- Carries motion between two gears that are too far apart to mesh, in a hand-sized counter. About 860 rpm, light load.
- Datum: a fixed stub on a plate, 2.2 mm across and 1.9 mm long; distances are from the plate's face.
- Driver: 30 teeth, axis 11.6 mm to one side, teeth from 0.1 to 1.4 mm.
- Driven: 12 teeth, axis 8 mm to the opposite side, teeth from 0.1 to 2.1 mm.
- Both are acetal, module 0.4, 20°, profile shift +0.3.
- Behind the driven gear is a drum, 14.8 mm across, starting at 2.1 mm.
- A fixed post on the driver's side, 1.9 to 4.9 mm from the stub's axis, starts at about 1.85 mm and keeps this part on its stub.
- Greased, 70 °C; 50,000 a year.

The centre distances fix the tooth count: 2 × 11.6/0.4 − 30 = 28, and 2 × 8/0.4 − 12 = 28. Both neighbours are shifted outward by 0.3, so I shift these teeth inward by 0.3 and the standard distances hold.

I mould it in PA6, because both neighbours are acetal and unlike plastics wear each other less. The toothed disc is 1.5 mm thick, which keeps most of the driver's 1.3 mm in mesh even when the gear floats. With 0.1 mm at the plate, it ends about 0.25 mm before the post.

A 3.6 mm hub lengthens the bearing to 1.8 mm. I make it no longer, because the drum overlaps the hub from the side and only 0.2 mm is left. The gear can float 0.25 mm before the post stops it, so the hub can touch the drum first. The touch is harmless: spur teeth don't push along the axis, and the gear weighs under 0.2 g. The bore is 2.27 mm, for free running on the stub. The gate mark sits 0.5 mm deep in the hub's end, where it can't rub.

The part in FreeCAD (millimetres):

```python
"""Idler. z = 0 is its face towards the plate, 0.1 mm off the plate's own face; the hub points away from the plate."""

from math import acos, cos, pi, radians, sin, tan

import FreeCAD as App
import Part
from FreeCAD import Vector

play = 0.2
stub_play = 0.07
gate_seat_d, gate_seat_h = 1, 0.5  # sinks a gate's mark below a running face
module, pressure_angle, backlash, shift = 0.4, radians(20), 0.05, 0.3
idler_teeth = 28
idler_w = 1.5
idler_hub = 1.8
stub_d = 2.2
hub_d = 3.2
gear_gate = (1.5, 0)


def polar(r, angle):
    return Vector(r * cos(angle), r * sin(angle), 0)


def spline(points):
    curve = Part.BSplineCurve()
    curve.interpolate(points)
    return curve


def toothed(count, shift, thinner=backlash / 2, m=module):
    """An involute gear's outline, with a tooth on +x."""
    pitch_r = m * count / 2
    base_r = pitch_r * cos(pressure_angle)
    tip, root = pitch_r + m * (1 + shift), pitch_r - m * (1.25 - shift)
    half = (m * (pi / 2 + 2 * shift * tan(pressure_angle)) - thinner) / (2 * pitch_r) + tan(pressure_angle) - pressure_angle
    flank = []
    for k in range(5):
        r = base_r + (tip - base_r) * (k / 4) ** 2
        roll = acos(base_r / r)
        flank.append((r, half - tan(roll) + roll))

    pitch = 2 * pi / count
    gear = []
    for i in range(count):
        mid = i * pitch
        rising = [polar(r, mid - a) for r, a in flank]
        falling = [polar(r, mid + a) for r, a in reversed(flank)]
        gear += [
            Part.LineSegment(polar(root, mid - half), rising[0]),
            spline(rising),
            Part.Arc(rising[-1], polar(tip, mid), falling[0]),
            spline(falling),
            Part.LineSegment(falling[-1], polar(root, mid + half)),
            Part.Arc(polar(root, mid + half), polar(root, mid + pitch / 2), polar(root, mid + pitch - half)),
        ]
    return Part.Wire([curve.toShape() for curve in gear])


hub = Part.makeCylinder(hub_d / 2 + play, idler_hub)
stub_hole = Part.makeCylinder((stub_d + stub_play) / 2, idler_hub)
gate_seat = Part.makeCylinder(gate_seat_d / 2, gate_seat_h, Vector(*gear_gate, idler_hub - gate_seat_h))

result = (
    Part.Face(toothed(idler_teeth, -shift))
    .extrude(Vector(0, 0, idler_w))
    .fuse(hub)
    .cut(stub_hole)
    .cut(gate_seat)
    .removeSplitter()
)
Part.show(result)
```
